A 70 kg drone lands on two level runners, and this is one of them. Positions are from its middle, along its length.

- Two legs end in sockets bored 25.3 mm, 46 mm long, centred at ±117 mm.
- Rubber feet, bored 25 mm, cover it from ±283 mm to their closed ends at ±344 mm, with ground contact centred at ±319 mm. Two more rubber rings of that bore sit at ±168 mm.
- Worst landing: three times the aircraft's weight, shared by four legs, on ground that touches only the feet.
- Wet ground and grit. Every gram counts against payload.
- Yearly need: 120.

The sockets and feet call for a straight 25 mm bar or tube, so wall and alloy are what I choose.

Each leg brings 70 × 9.81 × 3 / 4 = 515 N. From the foot's middle to the edge of the leg's socket is 179 mm, which makes 92 N m. A tube with a 1 mm wall has a section modulus of 435 mm³, so it bears 212 MPa. In 7075-T6 that leaves a factor of more than two against yield. In 6061-T6 it would be about 1.3, too little for a landing that may not share evenly.

The tube is sawn to 688 mm, which seats it fully in both feet. It has no cross holes: sockets and rubber are bonded on, so the most heavily bent section stays whole. It is anodised against wet grit.

The model, in FreeCAD:

```python
"""Skid, along z from one end at z = 0; its middle, from which the brief counts, is at z = 344."""

import FreeCAD as App
import Part
from FreeCAD import Vector

SKID_D = 25
SKID_HALF = 344
GEAR_WALL = 1


def sleeve(outer, bore, length):
    """A plain tube, washer or ring, standing on z = 0."""
    return Part.makeCylinder(outer / 2, length).cut(Part.makeCylinder(bore / 2, length))


d = SKID_D
wall = GEAR_WALL
length = 2 * SKID_HALF

result = sleeve(d, d - 2 * wall, length)
Part.show(result)
```
